Small circuit board that lets a classroom robot see a line of 19 mm black tape on a light floor. It lies level on a carrier, its underside 11 mm above the floor. Datum: midway between its two fixing points; x across the robot, y rearward, mm.

- The carrier takes M2 screws, heads 4 across, at (±16.5, 0).
- Two posts, 8 across, rise past the board at (±20, −11.5).
- Two infrared emitters and two phototransistors look down. Each has a rim 3.8 across and two 0.45 square leads 2.54 apart.
- The carrier puts a light-tight wall between each emitter and its receiver and needs at least 1 mm for it.
- A four-way socket on top, leads at (±1, 0) and (±3, 0), 0.45 square, opens rearward; its mouth is at y = 6.25.
- Pupils plug the lead in by hand.
- 150 boards a year.

To steer, the robot must know which edge of the tape it is drifting over. Two emitter and receiver pairs 20 mm apart straddle the 19 mm tape, each looking 0.5 mm past an edge when the robot is centred.

Within a pair the parts stand 5.2 mm apart, one behind the other. That leaves 1.4 mm between their rims for the carrier's wall and keeps both on the same patch of floor.

The board is FR4, 1.6 mm thick, etched, drilled and routed. Its length of 40 mm leaves 1.5 mm outside each screw head. Its width of 14 mm supports the socket to just beyond its mouth, and the front edge at y = −7 passes the posts with 0.5 mm to spare. The corners have a 2 mm radius.

Screw holes are 2.2 mm. The eyes' leads get 0.8 mm and the socket's 0.75 mm, both over the 0.64 mm diagonal of a lead.

CAD program (build123d, mm):

```python
"""Sensor board."""

from build123d import *

M2_HOLE = 2.2
PITCH = 2.54  # between the two leads of an emitter or phototransistor
SENSOR_L, SENSOR_W, SENSOR_T, SENSOR_CORNER = 40, 14, 1.6, 2
SENSOR_SCREWS = 33
EYES_APART, EYE_PAIR = 20, 5.2  # for a 19 mm line
PH_PITCH, PH_WAYS = 2, 4
PH_HOLE = 0.75
SMALL_HOLE = 0.8


def row(count, pitch):
    return [(k - (count - 1) / 2) * pitch for k in range(count)]


SENSOR_SPOTS = [(x, 0) for x in row(2, SENSOR_SCREWS)]
EMITTER_SPOTS = [(x, -EYE_PAIR / 2) for x in row(2, EYES_APART)]
RECEIVER_SPOTS = [(x, EYE_PAIR / 2) for x in row(2, EYES_APART)]
PH_LEADS = [(x, 0) for x in row(PH_WAYS, PH_PITCH)]
EYE_LEADS = [(x, 0) for x in row(2, PITCH)]

with BuildPart() as board:
    with BuildSketch():
        RectangleRounded(SENSOR_L, SENSOR_W, SENSOR_CORNER)
        with Locations(*SENSOR_SPOTS):
            Circle(M2_HOLE / 2, mode=Mode.SUBTRACT)
        with Locations(*PH_LEADS):
            Circle(PH_HOLE / 2, mode=Mode.SUBTRACT)
        with Locations(*EMITTER_SPOTS, *RECEIVER_SPOTS), Locations(*EYE_LEADS):
            Circle(SMALL_HOLE / 2, mode=Mode.SUBTRACT)
    extrude(amount=SENSOR_T)

result = board.part
```
